Two work lamps hang under the front cross tube of a mower's roll cage, and each needs something to hang from: 400 a year.

The tube is mild steel, 30 mm across, and runs sideways. Take the foremost line of the tube as datum. The lamp's M8 stud stands upright 12 mm ahead of it, and the lamp's seat is 2.5 mm below the tube's axis. A lock nut, 13 across flats, goes on from above; the stud is 16 mm long. The lamp weighs 0.28 kg and its body is centred 74 mm below its seat.

Branches are the real load: allow 150 N rearward at the middle of the lamp. The place is open to the weather.

The branch sets the thickness. It bends the tab where it joins the tube: 150 N × 76.5 mm = 11.5 N m. A tab 30 mm wide and 5 mm thick sees 11,500 / 125 = 92 MPa there, and at most 131 MPa across the hole. At 3 mm it would be about 250 MPa, beyond the yield of S235.

So it is a flat piece of 5 mm S235, 25 × 30 mm, welded by its straight edge to the front of the tube at axis height. Its lower face is then the lamp's seat, and the 16 mm stud has 11 mm left for the nut.

The 9 mm hole lies 12 mm from the tube, which leaves room for the nut. There are 13 mm from its centre to the front edge. The front corners have a radius of 10 mm, so that twigs slide off. It is laser-cut and powder-coated with the cage.

The part in CadQuery (millimetres):

```python
"""Lamp tab, about the hole's centre at mid-thickness. x is forward, z up; the tube's foremost line is at x = -12."""

import cadquery as cq

CLEAR = {3: 3.4, 4: 4.5, 5: 5.5, 6: 6.6, 8: 9, 10: 11, 12: 13.5, 14: 16, 16: 17.5, 20: 20.5}
CAGE_TUBE_D = 30
CAGE_TUBES = (94, 385)
LAMP_X = 412
LAMP_TAB_T = 5

root = CAGE_TUBES[1] + CAGE_TUBE_D / 2 - LAMP_X

result = (
    cq.Workplane("XY", origin=(root, 0, 0))
    .box(13 - root, 30, LAMP_TAB_T, centered=(False, True, True))
    .edges("|Z and >X")
    .fillet(10)
    .faces(">Z")
    .workplane(origin=(0, 0, 0))
    .hole(CLEAR[8])
)
```
